- Returns the magnetic flux of a small relay from the foot of its core to the hinge of its armature, and is that hinge.
- Datum: core axis, and the floor the yoke stands on (z = 0).
- Core: 4 mm diameter, with a 3 mm spigot riveted through the yoke. The rivet head under the yoke, 4.2 mm across and 0.7 mm high, lies in a recess in the floor, 5 mm across and 1 mm deep. The core's shoulder sits at z = 1.2, its pole face at z = 22.
- Bobbin: stands on the yoke round the core and reaches 5.1 mm from the axis toward the hinge.
- Armature: rocks 5° on an edge 6.9 mm from the axis, level with the pole face. It is 1.2 mm thick and 7.2 mm wide there. The contacts thrust it toward the core, with an estimated 2 N.
- Plastic base: two cheeks 10.6 mm apart and 12.6 over their outsides, with 1.14 mm wide grooves, open upward from z = 2.5 to 10, centred 6.3 mm from the axis.
- The relay must let go when its current stops.
- 100,000 a year.

One L-shaped stamping in DC01 joins core and hinge with no extra joint in the flux path. It is annealed after bending, because cold-worked steel keeps more magnetism and could hold the armature. Nickel plating prevents rust.

- **Section:** 1.2 x 10.4 = 12.5 mm², about the same as the 4 mm core's 12.6 mm², so the upright is no bottleneck.
- **Bend:** inner radius 0.6 mm. The upright's inner face is 5.7 mm from the core axis, so the radius ends where the bobbin begins. The 3.1 mm spigot hole stays 3.5 mm clear of the bend.
- **Hinge:** the top edge lies at z = 22 between two ears, 7.4 mm apart and 1.6 mm high. They centre the 7.2 mm armature and take its thrust.
- **Lugs:** 1 mm on each side, from z = 3 to 10, press into the base's grooves with 0.06 mm interference. They end 0.5 mm above the groove bottoms, so the foot sits on the floor.

CAD program (build123d, mm):

```python
"""Yoke. Two lugs are pressed into the base; the armature rocks on its top edge, between two ears.

Here the floor lies at z = 2 and the core axis at x = -16.2.
"""

from build123d import *

RELAY_FLOOR = 2
SEAT_TO = 5
CORE_X = -16.2
CORE_SPIGOT = 3
POLE_HEIGHT = 24
IRON_T, IRON_W, IRON_R, YOKE_TOE, YOKE_LUG, YOKE_LUG_TO = 1.2, 10.4, 0.6, 3.4, 1, 12
HINGE_X = -9.3
HINGE_W = 7.2
EAR_H = 1.6


def level(z):
    return Plane.XY.offset(z)


x, z = HINGE_X - IRON_T / 2, RELAY_FLOOR + IRON_T / 2
with BuildPart() as yoke:
    with BuildSketch(Plane.XZ):
        with BuildLine():
            FilletPolyline((CORE_X - YOKE_TOE, z), (x, z), (x, POLE_HEIGHT + EAR_H), radius=IRON_R + IRON_T / 2)
        trace(line_width=IRON_T)
    extrude(amount=IRON_W / 2, both=True)
    with BuildSketch(level(SEAT_TO)), Locations((x, 0)):
        Rectangle(IRON_T, IRON_W + 2 * YOKE_LUG)
    extrude(amount=YOKE_LUG_TO - SEAT_TO)
    with BuildSketch(level(POLE_HEIGHT)), Locations((x, 0)):
        Rectangle(IRON_T, HINGE_W + 0.2)
    extrude(amount=EAR_H, mode=Mode.SUBTRACT)
    with Locations((CORE_X, 0)):
        Hole(CORE_SPIGOT / 2 + 0.05)

result = yoke.part
```
